Please design the stud on which a removable plate chimney hangs. Two studs, one 145 mm above the other, stand out from an upright wall. Measure from the wall's front face.

The wall is 9.5 to 10 mm thick, with a tapped M6 hole, and can be reached from behind. The chimney's back plate, 3.04 mm thick, lies against the wall. It drops over each stud by a slot 10.2 mm wide, after the upper head has passed through a window 41 mm wide and the lower one under the plate's edge. Plates slide past 6.0 mm in front of the wall, so nothing may reach that far.

A full chimney weighs about 80 N, and the upper stud can carry all of it. The load's overhang also pulls that stud forward with about 25 N. Users lift the chimney on and off daily. We need 1,200 a year.

The 6.0 mm in front of the wall sets the length. The neck is 3.34 mm long, which gives the 3.04 mm plate 0.3 mm of play. The head is 2.5 mm thick, so the stud ends at 5.84 mm. A socket in the front could run through the head into the neck, but the 3 mm hexagon is in the threaded end: the front stays plain where plates slide past, and the stud is drawn home from behind.

The neck is 9.8 mm across in the 10.2 mm slot. The 20 mm head overlaps the slot by 4.9 mm a side, and its front rim is chamfered. The neck's shoulder seats on the wall, with a relief behind it so that the thread doesn't hold it off. Even without help from the shoulder, 80 N at 3.8 mm from the thread gives 32 MPa in the 4.6 mm relief, and the forward pull adds 1.5 MPa.

The threaded end is 9 mm long and stays inside the thinner wall. Stainless 303 turns well and needs no coating that the sliding plate would wear off.

The model, in CadQuery:

```python
"""Hanging stud. A hexagon key in its threaded end draws it home from behind."""

import math
import cadquery as cq

plate_3 = 3.04
stud_head = (20, 2.5)
stud_neck = 9.8
stud_key = (3, 3.5)

neck, r = plate_3 + 0.3, stud_head[0] / 2
part = (
    cq.Workplane("XZ")
    .polyline([(0, neck + stud_head[1]), (r - 0.6, neck + stud_head[1]), (r, neck + stud_head[1] - 0.6), (r, neck), (stud_neck / 2, neck), (stud_neck / 2, 0),
               (2.3, 0), (2.3, -2), (3, -2), (3, -8.3), (2.3, -9), (0, -9)])
    .close()
    .revolve(360, (0, 0, 0), (0, 1, 0))
)

# A hexagon socket for a key, broached into its drilled hole.
across, depth = stud_key
seat = cq.Workplane("XY", origin=(0, 0, -9))
part = part.cut(seat.circle((across + 0.1) / 2).extrude(5))
part = part.cut(seat.polygon(6, 2 * across / math.sqrt(3)).extrude(depth))

result = part
```
